Tablets of up to 17 mm, 4 g at a time, slide down a ramp into this part, from which a patient with stiff or shaky fingers picks them up. It stands on the table, and from its centre, with x toward the patient, the ramp is 44 wide, ends at x −20 with its slide 4.9 high, and has an underside 2.4 above the table from there back to x −55, with two blind holes 6.5 across and 5 deep at x −47.5, 24 apart. A camera above sees a circle of 90; round tablets mustn't roll out, the surface must suit food contact and washing by hand together with the ramp, and 100 a year are wanted.

I use most of the camera's circle: 82 across, which leaves the fingers room, and only 5.6 high so that they reach over easily. A low rim lets tablets roll out, so it overhangs inward by 1.6 to turn them back; a large tablet that arrives fast on its edge may still climb it, so that is to be tested. The overhang is at 45°, and so prints flat in PETG without support. Epoxy for food contact then closes the layer lines.

The floor is 1.2 thick. Toward the ramp it becomes a tongue 44 wide and 2.4 thick, which fills the space under the ramp. Two pegs, 5.9 across and 4 high, place it there for bonding, so no metal goes into the wash. The rim opens 44.4 wide for the ramp, whose end lies above the floor, so tablets drop off it and don't catch on an edge.

The part in build123d (millimetres):

```python
"""Dish, drawn about its centre, with z = 0 on the table.

RAMP_CURVE, DISH_PEG_X and DISH_BACK count from a point that lies DISH_X behind that centre, toward the ramp.
"""

from build123d import *

LEAD_IN = 0.4
RAMP_W = 44
RAMP_CURVE = [(-39.6, 31.4), (-15.5, 16), (10.5, 5.7)]
TRAY_PEG_Y = 12
TRAY_PEG_D = 5.9
DISH_PEG_X, DISH_PEG_H = -17, 4  # two short pegs place the dish, which is bonded under the ramp
DISH_X, DISH_D, DISH_H, DISH_RIM, DISH_EDGE, DISH_BACK = 30.5, 82, 5.6, 4, 1.5, -24
DISH_FLOOR, DISH_UNDERCUT, TONGUE_T = 1.2, 1.6, 2.4
UP = (Align.CENTER, Align.CENTER, Align.MIN)
CUT = Mode.SUBTRACT


def pegs(x, z, height):
    """Two upright pegs, with lead-ins."""
    with BuildPart() as pair:
        with Locations((x, -TRAY_PEG_Y, z), (x, TRAY_PEG_Y, z)):
            Cylinder(TRAY_PEG_D / 2, height, align=UP)
        chamfer(pair.edges().group_by(Axis.Z)[-1], 2 * LEAD_IN)
    return pair.part


r = DISH_D / 2
lip, wall, brim = r - DISH_RIM, r - DISH_RIM + DISH_UNDERCUT, DISH_H - 0.8
with BuildPart() as dish:
    with BuildSketch(Plane.XZ) as outline:
        with BuildLine():
            Polyline((0, DISH_FLOOR), (0, 0), (r - 1, 0), (r, 1), (r, DISH_H), (lip, DISH_H), (lip, brim), (wall, brim - DISH_UNDERCUT),
                     (wall, DISH_FLOOR + LEAD_IN), (wall - LEAD_IN, DISH_FLOOR), close=True)
        make_face()
        fillet(outline.vertices().group_by(Axis.Y)[-1].sort_by(Axis.X)[-1], DISH_EDGE)
    revolve(axis=Axis.Z)
    with Locations((DISH_BACK - DISH_X, 0, TONGUE_T)):  # a tongue runs under the ramp, and the rim opens for it
        Box(RAMP_CURVE[-1][0] - DISH_BACK, RAMP_W, TONGUE_T, align=(Align.MIN, Align.CENTER, Align.MAX))
        Box(DISH_X - DISH_BACK, RAMP_W + 0.4, DISH_H, align=(Align.MIN, Align.CENTER, Align.MIN), mode=CUT)
    add(pegs(DISH_PEG_X - DISH_X, TONGUE_T, DISH_PEG_H))

result = dish.part
```
